- Bottom of a small crane's welded chassis. It ties the side rails, the crane's pedestal and the ballast together.
- Datum: the front axle's line, x to the rear, y from the centre.
- Two 12 mm rails stand on it, outer faces at y ±217. The drive axle fills the space ahead of x 150. A 6 mm battery stop stands at x 188 to 194.
- Pedestal plates stand on it from x 556 to 790, inner faces at y ±82. They bring down up to 7.4 kN m.
- A 200 × 158 mm plate with 10 mm corner radii must pass up through it, centred at x 675.
- Ballast: 28 kg at (847.5, ±278) and 45 kg at (889, 0), each with an M12 thread underneath. The outer slabs' pockets run from x 760 to 935, out to y ±339.
- Folded stabilisers lie outside the rails ahead of x 760.
- Two batteries of 45 kg. Site use, wet. 150 a year.

Nearly everything that this part joins stands on one level, so I make it a single flat plate, laser-cut from 15 mm S355 and powder-coated after welding. It weighs about 39 kg. On a crane that tips forwards, that weight is useful behind the front axle.

The outline follows the neighbours. It starts at x 185, just ahead of the battery stop, and is 434 mm wide, flush with the rails. At x 760 it steps out to 678 mm to carry the ballast pockets. A full-width plate would run into the folded stabilisers.

The opening is 206 × 161 mm with 8 mm corners. That passes the 200 × 158 plate and leaves 1.5 mm of floor inside each pedestal plate, so the opening doesn't cut into their seats. Three 13.5 mm holes take the ballast bolts from below. The laser cuts them all in one setting, so nothing needs drilling after welding.

The plates welded on the floor form trays that would hold water on a wet site, and the ballast bolts fill the other small holes. So the laser also cuts six 10 mm drains: at (225, ±190) for the batteries, (783, ±278) for the outer pockets and (825, ±180) behind the pedestal. Those in the pockets start 6 mm behind the 12 mm front wall, which leaves room for its weld. They lie under the 12 mm chamfer at the slab's foot, so the ballast doesn't cover them.

The part in CadQuery (millimetres):

```python
"""Floor."""

import cadquery as cq

SIDES = (-1, 1)
CLEAR = {3: 3.4, 4: 4.5, 5: 5.5, 6: 6.6, 8: 9, 10: 11, 12: 13.5, 16: 17.5, 20: 22}
FLOOR_T = 15
FLOOR_FRONT = 185
RAIL_Y = 217
BODY_Y, SIDE_T = 345, 6
FRAME_Y = BODY_Y - SIDE_T
WALL_T = 12
POCKET_X = 760
REAR_X = 935
BALLAST_PLAY = 4
MID_BALLAST = (400, 240, 60)
SIDE_SLABS = [((POCKET_X + REAR_X) / 2, s * (RAIL_Y + FRAME_Y) / 2) for s in SIDES]
MID_SLAB = (REAR_X - WALL_T - MID_BALLAST[2] / 2 - BALLAST_PLAY, 0)
SLEW_X = 675
SEAT_PLATE = (200, 158, 15)
DRAINS = [(x, s * y) for x, y in ((225, 190), (783, 278), (825, 180)) for s in SIDES]  # batteries, outer pockets, behind the pedestal


def both_y(corners):
    """A half outline and its mirror image across the x axis."""
    return [*corners, *((x, -y) for x, y in corners[::-1])]


seat_opening = (
    cq.Workplane("XY")
    .center(SLEW_X, 0)
    .rect(SEAT_PLATE[0] + 6, SEAT_PLATE[1] + 3)  # passes the 200 x 158 plate, with 3 to spare at each end and 1.5 at each side
    .extrude(FLOOR_T)
    .edges("|Z")
    .fillet(8)
)

floor = (
    cq.Workplane("XY")
    .polyline(both_y([(FLOOR_FRONT, RAIL_Y), (POCKET_X, RAIL_Y), (POCKET_X, FRAME_Y), (REAR_X, FRAME_Y)]))
    .close()
    .extrude(FLOOR_T)
    .cut(seat_opening)
    .faces(">Z")
    .workplane(origin=(0, 0, FLOOR_T))
    .pushPoints([*SIDE_SLABS, MID_SLAB])
    .hole(CLEAR[12])
    .faces(">Z")
    .workplane(origin=(0, 0, FLOOR_T))
    .pushPoints(DRAINS)
    .hole(10)
)

result = floor
```
